Housing of a small air gripper; 1,500 a year. Datum: centre of the face that seats on the arm plate; depths run away from the plate.

- Plate: 5 mm thick, 10.5 mm hole, for an M10 x 1 stem and 3 mm nut; or a plate against the back, with two M4 screws 16 mm apart across the thickness.
- Air: 3 to 8 bar. M5 fittings with 6 mm threads and 7 mm washers, on the stem's end and the front.
- Two opposed pistons, 12 mm seals, on a cross axis 14 deep. At full stroke, seals reach 9.6 from the middle and outer faces 13.1. They enter from the sides.
- Two jaws, 8 mm thick, on 3 m6 x 14 dowels, 20.5 apart and 30 deep. Each dowel pushes outward with up to 220 N.
- Jaw stops: open, flanks through (±10.5, 20 deep) and (±7.8, 27.5 deep); shut, a face 27.5 deep.
- A 7.4 mm spring lies between the jaws, 37 deep.
- Room: 38 wide, 20 thick.

The housing combines a round stem with a cross bore and a jaw slot. It is turned from 6061-T6 bar, then milled, and hard anodised so that the seals and jaws run on a hard surface.

- **Thickness:** 15 mm, which is the 12 mm bore plus 1.5 mm each side.
- **Bore:** reamed to 12.03 mm, because the coat closes it by 0.025. It keeps its size to 12.8 from the middle, so the pistons stay guided. A cone at each mouth folds the seal lip in, and a ramp lifts it over the web's edge.
- **Slot:** 8.2 mm, leaving cheeks of 3.4 mm. Half of 220 N on 3 x 2.3 mm of pin seat is 16 MPa. The seats are 2.98 mm and left bare for a press fit.
- **Web:** the slot runs round it, and its flanks and underside are the jaw stops.
- **Air:** one 2.5 mm drilling links both ports to the bore. A recess 2 mm deep sinks the front fitting.

The model, in OpenSCAD:

```openscad
// Body.

$fn = 96;
eps = 0.01;

BODY_D = 30;
BODY_T = 15;
BODY_L = 42;
EDGE_BREAK = 0.2;
END_FLAT_D = 19;
END_ANGLE = 24;
END_BLEND_R = 8;
END_R = 1.5;
SHANK_D = 10;  // M10 x 1, for the bracket's hole; the thread is cut, but drawn plain
SHANK_L = 15;
SHANK_CHAMFER = 0.7;
ROOT_R = 0.4;
MOUNT_D = 4.2;  // clears M4
MOUNT_SPACING = 16;
MOUNT_DROP = 4;
HOLE_CHAMFER = 0.3;
PORT_D = 5;
PORT_CORE_D = 4.2;
PORT_CHAMFER = 0.2;
TOP_THREAD_L = 7;
TOP_CORE_L = 9.5;
FRONT_DROP = 5;
RECESS_D = 9;
RECESS_DEPTH = 2;
FRONT_THREAD_L = 6.5;
FRONT_CORE_L = 8.5;
PASSAGE_D = 2.5;
DRILL_POINT = 118;
BORE_D = 12;
BORE_REAMED_D = BORE_D + 0.03;  // 12 H7 once coated
BORE_DROP = 14;
BORE_L = 26.6;  // between the two mouths; the bore runs on beside the slot, and guides the whole piston to the end of its stroke
MOUTH_D = 12.6;  // a cone from here to the bore folds the seal's lip in
LEAD_IN_ANGLE = 30;
RAMP_D = 10;  // a second cone, below the bore's axis, lifts the lip over the web's edge
RAMP_DROP = 1.5;
RAMP_X = 10.6;
SLOT_W = 8.2;
WEB_W = 21;  // the web that the slot leaves, at the bore's underside
WEB_DROP = 27.5;  // the web's underside stops the closing jaws
WEB_ANGLE = 20;  // its sides stop the opening jaws
WEB_R = 3;
PIVOT_SPACING = 20.5;
PIVOT_DROP = 30;
PIN_SEAT_D = 2.98;  // H7 and bare: a press fit in the cheeks

RECESS_Y = RECESS_DEPTH - BODY_T / 2;
END_RISE = (BODY_D - END_FLAT_D) / 2 * tan(END_ANGLE);

// Half the width of the web that the slot leaves under the bore.
function web_side(drop) = WEB_W / 2 - (drop - BORE_DROP - BORE_D / 2) * tan(WEB_ANGLE);

// The arc that rounds corner b, on the way from a to c.
function fillet(a, b, c, r, steps = 12) =
    let (
        u = (a - b) / norm(a - b),
        v = (c - b) / norm(c - b),
        half = acos(u * v) / 2,
        centre = b + (u + v) / norm(u + v) * r / sin(half),
        start = b + u * r / tan(half) - centre,
        from = atan2(start[1], start[0]),
        sweep = -sign(cross(u, v)) * (180 - 2 * half)
    )
    [for (i = [0:steps]) centre + r * [cos(from + sweep * i / steps), sin(from + sweep * i / steps)]];

// Turned blank: crowned jaw end, barrel and shank
module blank() {
    r = BODY_D / 2;
    shank = SHANK_D / 2;
    end_centre = [0, -BODY_L];
    end_flat = [END_FLAT_D / 2, -BODY_L];
    end_edge = [r, END_RISE - BODY_L];
    rim = [r, -EDGE_BREAK];
    shoulder = [r - EDGE_BREAK, 0];
    root = [shank, 0];
    shank_end = [shank, SHANK_L - SHANK_CHAMFER];

    rotate_extrude()
        polygon(concat(
            [end_centre],
            fillet(end_centre, end_flat, end_edge, END_BLEND_R),
            fillet(end_flat, end_edge, rim, END_R),
            [rim, shoulder],
            fillet(shoulder, root, shank_end, ROOT_R),
            [shank_end, [shank - SHANK_CHAMFER, SHANK_L], [0, SHANK_L]]
        ));
}

// Flats, with the shoulder's edges broken
module flats() {
    y = BODY_T / 2;
    rotate([90, 0, 90])
        linear_extrude(2 * BODY_D, center = true)
            polygon([
                [-y, -BODY_L - 1], [y, -BODY_L - 1],
                [y, -EDGE_BREAK], [y - EDGE_BREAK, 0], [y - EDGE_BREAK, SHANK_L + 1],
                [-y + EDGE_BREAK, SHANK_L + 1], [-y + EDGE_BREAK, 0], [-y, -EDGE_BREAK]
            ]);
}

// A bore along x that widens in a cone towards both ends.
module flared_bore(drop, inner, outer, end) {
    neck = end - (outer - inner) / tan(LEAD_IN_ANGLE);
    translate([0, 0, -drop])
        rotate([0, 90, 0])
            rotate_extrude()
                polygon([
                    [0, -BODY_D], [outer, -BODY_D], [outer, -end], [inner, -neck],
                    [inner, neck], [outer, end], [outer, BODY_D], [0, BODY_D]
                ]);
}

// Slot for the jaws: across the end and up both sides into the bore, round the web
module slot() {
    side = BODY_D / 2 + 1;
    bottom = -BORE_DROP - BODY_L;
    top = web_side(BORE_DROP);
    foot = web_side(WEB_DROP);
    top_right = [top, -BORE_DROP];
    top_left = [-top, -BORE_DROP];
    foot_right = [foot, -WEB_DROP];
    foot_left = [-foot, -WEB_DROP];

    rotate([90, 0, 0])
        linear_extrude(SLOT_W, center = true)
            polygon(concat(
                [[-side, bottom], [side, bottom], [side, -BORE_DROP], top_right],
                fillet(top_right, foot_right, foot_left, WEB_R),
                fillet(foot_right, foot_left, top_left, WEB_R),
                [top_left, [-side, -BORE_DROP]]
            ));
}

// A hole through both flats, countersunk in each.
module countersunk_hole(d) {
    r = d / 2;
    y = BODY_T / 2;
    mouth = r + HOLE_CHAMFER + eps;
    rotate([90, 0, 0])
        rotate_extrude()
            polygon([
                [0, -y - eps], [mouth, -y - eps], [r, -y + HOLE_CHAMFER],
                [r, y - HOLE_CHAMFER], [mouth, y + eps], [0, y + eps]
            ]);
}

// An M5 port whose mouth is at the origin: countersink, thread, core hole and drill point.
module port(thread_l, core_l) {
    r = PORT_D / 2;
    core = PORT_CORE_D / 2;
    rotate_extrude()
        polygon([
            [0, eps], [r + PORT_CHAMFER + eps, eps], [r, -PORT_CHAMFER], [r, -thread_l],
            [core, -thread_l], [core, -core_l], [0, -core_l - core / tan(DRILL_POINT / 2)]
        ]);
}

difference() {
    intersection() {
        blank();
        flats();
    }

    // Cylinder, with a lead-in at each mouth, and a ramp at each edge of the web
    flared_bore(BORE_DROP, BORE_REAMED_D / 2, MOUTH_D / 2, BORE_L / 2);
    flared_bore(BORE_DROP + RAMP_DROP, RAMP_D / 4, RAMP_D / 2, RAMP_X);

    slot();

    // Mounting holes and pin seats, countersunk in both flats
    for (side = [-1, 1]) {
        translate([side * MOUNT_SPACING / 2, 0, -MOUNT_DROP])
            countersunk_hole(MOUNT_D);
        translate([side * PIVOT_SPACING / 2, 0, -PIVOT_DROP])
            countersunk_hole(PIN_SEAT_D);
    }

    // Top port, front port in its recess, and the passage through both to the bore
    translate([0, 0, SHANK_L])
        port(TOP_THREAD_L, TOP_CORE_L);
    translate([0, RECESS_Y, -FRONT_DROP])
        rotate([90, 0, 0]) {
            cylinder(h = RECESS_DEPTH + eps, d = RECESS_D);
            port(FRONT_THREAD_L, FRONT_CORE_L);
        }
    translate([0, 0, -BORE_DROP])
        cylinder(h = SHANK_L + BORE_DROP, d = PASSAGE_D);
}
```
